Please design the magnetic core for the stator of a 1.5 kW induction motor: two poles, three phases, 400 Hz. Volume is 3,000 a year.

- **Rotor:** 29.4 mm in diameter and 60 mm long, with a 0.3 mm air gap all round.
- **Body:** water-cooled steel with a 60.00 mm bore. The core's rear face stops on a shoulder that leaves 58 mm open. The body may be heated by 150 K for assembly. The core must stay tight against 0.6 N m and pass its heat outward.
- **Winding:** 72 turns a phase of 0.85 mm wire, in two slots per pole and phase, drawn in from the bore. Copper may fill half of a slot at most. Insulating film lines each slot, and a strip closes its mouth from inside.
- **Flux per pole:** 127 V / (4.44 x 400 Hz x 72 x 0.966) = 1.03 mWb at peak. Keep the flux density below 1.6 T.

Two poles, three phases and two slots for each make 12 slots, with 36 conductors apiece. At 400 Hz eddy currents matter, so the core is a stack of 0.35 mm electrical steel; 0.5 mm sheet would double that loss. About 171 sheets a core, half a million a year, justify a stamping die. The sheets interlock, and bore and outside are ground true.

The teeth are parallel, 3.2 mm wide. The gap carries 1.03 mWb / (30 x 60 mm) = 0.57 T, so the teeth see 0.57 x 7.85 / 3.2 = 1.4 T. At least 5.8 mm of iron behind the slots carries half the flux at 1.5 T, so neither part is much oversized.

Each slot is 8 mm deep with about 57 mm² of room; 20.4 mm² of copper fills 36%. The 2 mm mouth passes the wire and leaves lips that hold the closing strip.

The outside is 60.04 mm. The heated body opens by 0.10 mm, then grips by 0.04 mm.

CAD program (build123d, mm):

```python
"""Stator core."""

from math import cos, radians, tan
from build123d import *

CORE_L = 60
STATOR_D = 60
STATOR_BORE = 30
STATOR_GRIP = 0.04
SLOTS, SLOT_FROM, SLOT_TO, SLOT_MOUTH, SLOT_R, TOOTH_W = 12, 16, 24, 2, 1.5, 3.2


def slot_half_width(x, inset=0):
    """Half the width of a stator slot at x; the teeth between the slots are parallel."""
    half_pitch = radians(180 / SLOTS)
    return x * tan(half_pitch) - (TOOTH_W / 2 + inset) / cos(half_pitch)


def slot(start, inset=0):
    """A stator slot along +x from start, or the room that lies inset from its walls."""
    side = [(x, slot_half_width(x, inset)) for x in (SLOT_TO - inset, start)]
    with BuildSketch() as room:
        Polygon(*side, *[(x, -y) for x, y in side[::-1]], align=None)
        fillet(room.vertices().group_by(Axis.X)[-1], SLOT_R - inset)
    return room.sketch


stock = 0

with BuildPart() as core:
    with BuildSketch():
        Circle((STATOR_D + STATOR_GRIP + stock) / 2)
        Circle((STATOR_BORE - stock) / 2, mode=Mode.SUBTRACT)
        with PolarLocations(0, SLOTS):
            add(slot(SLOT_FROM), mode=Mode.SUBTRACT)
            Rectangle(SLOT_FROM, SLOT_MOUTH, align=(Align.MIN, Align.CENTER), mode=Mode.SUBTRACT)
    extrude(amount=CORE_L)

result = core.part
```
